Needed 300,000 times a year, this is the intermediate gear of a greased lift gearbox: it slows the drive by 3 and hands it to a 30-tooth polyester wheel. It turns on a fixed 1.5 mm steel pin between seat faces 10.4 mm apart. Forward from the rear face, the driven wheel (module 0.5, shift -0.35, 9.95 mm away) fills 0.5 to 4.2 mm, and the driving acetal pinion (10 teeth, module 0.4, shift 0.35, 7.95 mm away) fills 4.1 to 7.8; from 7.8 on, another wheel leaves only 1.95 mm of radius round the pin. The driven wheel must turn at a third of this gear's speed, and a motor stall puts about 117 mN m through it.

The narrow room at the front shapes this gear. The hub there is 3.3 mm across, which clears the neighbouring wheel by 0.3 mm and leaves 0.86 mm of wall round the bore.

Glass-filled nylon suits its place between acetal and polyester, since neither mate is the same plastic. It is moulded whole.

- The wheel has 30 teeth of module 0.4, for the ratio of 3. Its teeth carry 117 / 6 = 20 N at a stall and have round roots against the notch.
- The pinion has 10 teeth of module 0.5 and carries 117 / 2.5 = 47 N. A profile shift of 0.35 works against undercut.
- The pinion is 4.1 mm long, so it covers the 3.7 mm face of its mate with some room for end play.
- The wheel's 3 mm rim stands on a 1.6 mm web.
- A well in the hub's end keeps the gate's vestige off the thrust face.

CAD program (CadQuery, mm):

```python
"""Middle gear. Its rear end, which runs on the rear seat face, lies at z = 0, and +Z points forward.

The levels in MIDDLE_Y count the other way, from a datum in front of the gear: 17.7 is its rear end.
"""

from math import acos, cos, hypot, pi, radians, sin, tan
import cadquery as cq

DRAFT = 0.5
FLOOR_R = 0.4
PRESSURE, DEDENDUM, ROOT_FILLET = 20, 1.25, 0.3
ADDENDUM = 1
PINION_TEETH = 10
WHEEL_TEETH = 30
FIRST_M = 0.4
SECOND_M = 0.5
SHIFT = 0.35
PINION_THINNING, WHEEL_THINNING = 0.04, 0.15  # in modules; together they are the backlash
BORE_LEAD_IN = 0.3
BORE_PLAY = 0.08
MIDDLE_Y = (7.6, 10.3, 13.3, 17.7)
GEAR_WEB, COLLAR_L = 1.6, 0.3
MIDDLE_HUB = 3.3
HUB_WELL_W, HUB_WELL_DEEP = 1.4, 0.5  # a well across the hub's end keeps the gate's vestige under the thrust face
SMALL_PIN = (1.5, 18)


def teeth(module, count, shift, thinning, bottom, top, round_root=False):
    """An involute wheel with a tooth on +X, from bottom to top. A round root is one arc from flank to flank."""
    angle = radians(PRESSURE)
    pitch_r = module * count / 2
    base_r, tip_r, root_r = pitch_r * cos(angle), pitch_r + module * (ADDENDUM + shift), pitch_r - module * (DEDENDUM - shift)
    involute = lambda a: tan(a) - a
    at_base = (pi / 2 + 2 * shift * tan(angle) - thinning) / count + involute(angle)
    half = lambda r: at_base - involute(acos(min(base_r / r, 1)))
    middle = (base_r + tip_r) / 2

    def point(r, side, tooth):
        a = 2 * pi * tooth / count + side * half(r)
        return (r * cos(a), r * sin(a))

    profile = cq.Workplane("XY", origin=(0, 0, bottom)).moveTo(*point(base_r, -1, 0))
    for k in range(count):
        profile = (
            profile.threePointArc(point(middle, -1, k), point(tip_r, -1, k))
            .lineTo(*point(tip_r, 1, k))
            .threePointArc(point(middle, 1, k), point(base_r, 1, k))
        )
        if round_root:
            profile = profile.threePointArc(point(root_r, 0, k + 0.5), point(base_r, -1, k + 1))
        else:
            profile = (
                profile.lineTo(*point(root_r, 1, k))
                .lineTo(*point(root_r, -1, k + 1))
                .lineTo(*point(base_r, -1, k + 1))
            )
    body = profile.close().extrude(top - bottom)
    if not round_root:
        body = (
            body.edges("|Z")
            .filter(lambda e: hypot(e.Center().x, e.Center().y) < root_r + 0.001)
            .fillet(ROOT_FILLET * module)
        )
    return body


levels = MIDDLE_Y
pin_d = SMALL_PIN[0]
pinion_module = SECOND_M
hub_d = MIDDLE_HUB

hub_top, wheel_top, wheel_bottom, _ = (levels[-1] - y for y in levels)
bore_r, web_top = (pin_d + BORE_PLAY) / 2, wheel_bottom + GEAR_WEB
bore = [(0, 0), (bore_r + 0.15, 0), (bore_r, BORE_LEAD_IN), (bore_r, hub_top - BORE_LEAD_IN), (bore_r + 0.1, hub_top), (0, hub_top)]

collar = cq.Workplane("XY").circle(pinion_module * (PINION_TEETH / 2 + SHIFT - DEDENDUM) - 0.05).extrude(COLLAR_L)
pinion = teeth(pinion_module, PINION_TEETH, SHIFT, PINION_THINNING, COLLAR_L, wheel_bottom)
wheel = teeth(FIRST_M, WHEEL_TEETH, -SHIFT, WHEEL_THINNING, wheel_bottom, wheel_top, round_root=True)
recess = (
    cq.Workplane("XY", origin=(0, 0, web_top))
    .circle(FIRST_M * (WHEEL_TEETH / 2 - SHIFT - DEDENDUM) - 1.1)
    .extrude(wheel_top - web_top)
)
hub = cq.Workplane("XY", origin=(0, 0, web_top)).circle(hub_d / 2).extrude(hub_top - web_top, taper=DRAFT)

gear = collar.union(pinion).union(wheel).cut(recess).union(hub)
gear = (
    gear.edges("%CIRCLE")
    .filter(lambda e: abs(e.Center().z - web_top) < 0.01)
    .fillet(FLOOR_R)
)

gear = gear.cut(cq.Workplane("XZ").polyline(bore).close().revolve(360, (0, 0, 0), (0, 1, 0)))

well_l = hub_d / 2 + 0.1
well = (
    cq.Workplane("XY", origin=(0, 0, hub_top - HUB_WELL_DEEP))
    .center(well_l / 2, 0)
    .rect(well_l, HUB_WELL_W)
    .extrude(HUB_WELL_DEEP, taper=-5)
)

result = gear.cut(well)
```
